We want a red warning light under the drone, flush with its cargo lid. The lamp is a white strobe module, 22 × 44 × 4 mm and 1 W, glued to the flat floor of a recess in the lid. Your part covers it and tints the light.

The recess is 32.4 mm long, fore and aft, and 96.4 mm wide, with the lamp in the middle. Measured down from its floor, the lid's outer skin lies about 11 mm away on the centre line and 7.5 mm at the sides. The cover has to continue that curve. A 1.8 mm lead leaves the lamp forward on the centre line, within 4 mm of the floor.

Expect rain, wet grass and sun, but no load beyond a brush with the ground cover. Fifty a year.

The cover has to pass red light and follow a double curve, fifty times a year. Translucent red resin, printed, does both without a mould. Sun makes such resin dull and brittle, so the outside gets a coat of clear UV-blocking lacquer. The lens stands on its rim for this, which keeps the rim bare for the glue. The rim is flat, so it prints from there. The hollow's roof, 28 mm across, then needs supports inside, but the visible curve stays free of them.

It is a shallow tray, 32 × 96 mm outside, which leaves 0.2 mm all round in the recess. Its outer face is cut from the same surface as the lid, so the two run flush.

The wall is 2 mm everywhere, so the tint is even. The hollow is open toward the lamp and leaves about 5 mm between lamp and lens on the centre line. The flat rim is glued to the recess floor.

A slot 2.4 mm wide and 4 mm deep in the front wall lets the 1.8 mm lead out, so the lens can go on after the lamp has been wired. The lead leaves about 7 mm² of the slot open, and rain that creeps in there can't drain from the tray. So the slot is filled round the lead with neutral-cure silicone as the lens goes on.

The model, in FreeCAD:

```python
"""Beacon lens. A shell that follows the underside of the cargo pod (POD), of which the lid is a part; the lamp hangs in it. The outside is lacquered against the sun.

x points forward and z up, from the drone's own origin: the recess floor lies at z = -172, and its middle at x = -22, y = 0.
"""

import math
import FreeCAD as App
import Part
from FreeCAD import Vector

FAR = 400
POD = [(-318, 3, -111, -106, 2, 2.2, -108), (-312, 12, -117, -102, 2, 2.2, -108), (-300, 22, -124, -98, 2, 2.3, -107), (-275, 37, -135, -91, 2, 2.4, -105),
       (-244, 51, -146, -83, 2, 2.5, -104), (-205, 64, -156, -74, 2, 2.7, -105), (-165, 75, -165, -66, 2.2, 3, -107), (-85, 85, -178, -61, 2.2, 3.2, -110),
       (-19, 87, -183, -60, 2.2, 3.2, -112), (49, 86, -180, -60, 2.2, 3.2, -112), (102, 83, -170, -60, 2.2, 3.2, -110), (145, 73, -159, -62, 2.1, 2.9, -108),
       (172, 58, -149, -68, 2, 2.5, -108), (188, 41, -137, -78, 2, 2.2, -108), (196, 22, -125, -91, 2, 2.2, -108), (199, 5, -112, -104, 2, 2.2, -108)]
LENS_WALL = 2
LENS, BEACON, BEACON_X, BEACON_Z = (32, 96), (22, 44, 4), -22, -172


def polar(radius, degrees):
    return radius * math.cos(math.radians(degrees)), radius * math.sin(math.radians(degrees))


def section(row, count=16):
    """A smooth closed outline across x, through points at even steps; it starts on the left flank."""
    x, half, keel, crown, full_top, full_low, mid = row
    fine = []
    for k in range(801):
        high, full = (keel - mid, full_low) if k < 400 else (crown - mid, full_top)
        cos, sin = polar(1, 180 * k / 800)
        fine.append(Vector(x, -half * round(abs(sin), 12) ** (2 / full), mid + high * abs(cos) ** (2 / full)))
    run = [0]
    for a, b in zip(fine, fine[1:]):
        run.append(run[-1] + (b - a).Length)
    right, i = [fine[0]], 0
    for k in range(1, count):
        s = run[-1] * k / count
        while run[i + 1] <= s:
            i += 1
        right.append(fine[i] + (fine[i + 1] - fine[i]) * ((s - run[i]) / (run[i + 1] - run[i])))
    right.append(fine[-1])
    left = [Vector(x, -p.y, p.z) for p in right[-2:0:-1]]
    points = left[count // 2:] + right + left[:count // 2]
    curve = Part.BSplineCurve()
    curve.interpolate(Points=points, PeriodicFlag=True, Parameters=[float(k) for k in range(2 * count + 1)])
    return Part.Wire([curve.toShape()])


def even(rows, count):
    """Rows at gentle steps, closer toward the ends, on curves through the given ones that never overshoot them."""
    steps = [math.hypot(b[0] - a[0], max(abs(v - u) for u, v in zip(a[1:4], b[1:4]))) for a, b in zip(rows, rows[1:])]
    rates = [[(v - u) / h for u, v in zip(a, b)] for a, b, h in zip(rows, rows[1:], steps)]
    slopes = [rates[0], *([2 * p * q / (p + q) if p * q > 0 else 0 for p, q in zip(a, b)] for a, b in zip(rates, rates[1:])), rates[-1]]
    out = []
    for i in range(count):
        share, k = i / (count - 1), 0
        s = sum(steps) * (share - 0.08 * math.sin(2 * math.pi * share))
        while k < len(steps) - 1 and s > steps[k]:
            s, k = s - steps[k], k + 1
        t, h = s / steps[k], steps[k]
        out.append([(1 + 2 * t) * (1 - t) ** 2 * a + t * (1 - t) ** 2 * h * p + t * t * (3 - 2 * t) * b + t * t * (t - 1) * h * q for a, b, p, q in zip(rows[k], rows[k + 1], slopes[k], slopes[k + 1])])
    return out


def inset(rows, wall):
    """The rows of the room inside a wall; tips too slim for a room stay solid."""
    out = []
    for before, row, after in zip([rows[0], *rows], rows, [*rows[1:], rows[-1]]):
        half, keel, crown = (wall * math.hypot(1, (after[i] - before[i]) / (after[0] - before[0])) for i in (1, 2, 3))
        inner = [row[0], row[1] - half, row[2] + keel, row[3] - crown, *row[4:]]
        if inner[1] > 12 and min(inner[3] - inner[6], inner[6] - inner[2]) > 5:
            out.append(inner)
    return out


def body(rows, wall=0, count=36):
    """A smooth body along x, or the room inside its wall."""
    rows = even(rows, count)
    return Part.makeLoft([section(row) for row in (inset(rows, wall) if wall else rows)], True, False, False, 8)


def block(x0, x1, y0, y1, z0, z1):
    return Part.makeBox(x1 - x0, y1 - y0, z1 - z0, Vector(x0, y0, z0))


def lens_room(grow, top=BEACON_Z):
    """The right half of the lens's room, up to y = 0."""
    return block(BEACON_X - LENS[0] / 2 - grow, BEACON_X + LENS[0] / 2 + grow, -LENS[1] / 2 - grow, 0, -FAR, top)


lens = body(POD, 0, 28).common(lens_room(0))
lens = lens.cut(body(POD, LENS_WALL, 28).common(lens_room(-LENS_WALL, 0)))
lens = lens.fuse(lens.mirror(Vector(0, 0, 0), Vector(0, 1, 0)))
lens = lens.cut(block(BEACON_X, BEACON_X + LENS[0], -1.2, 1.2, BEACON_Z - BEACON[2], 0))  # for its lead, and filled round it with silicone

result = lens.removeSplitter()
Part.show(result)
```
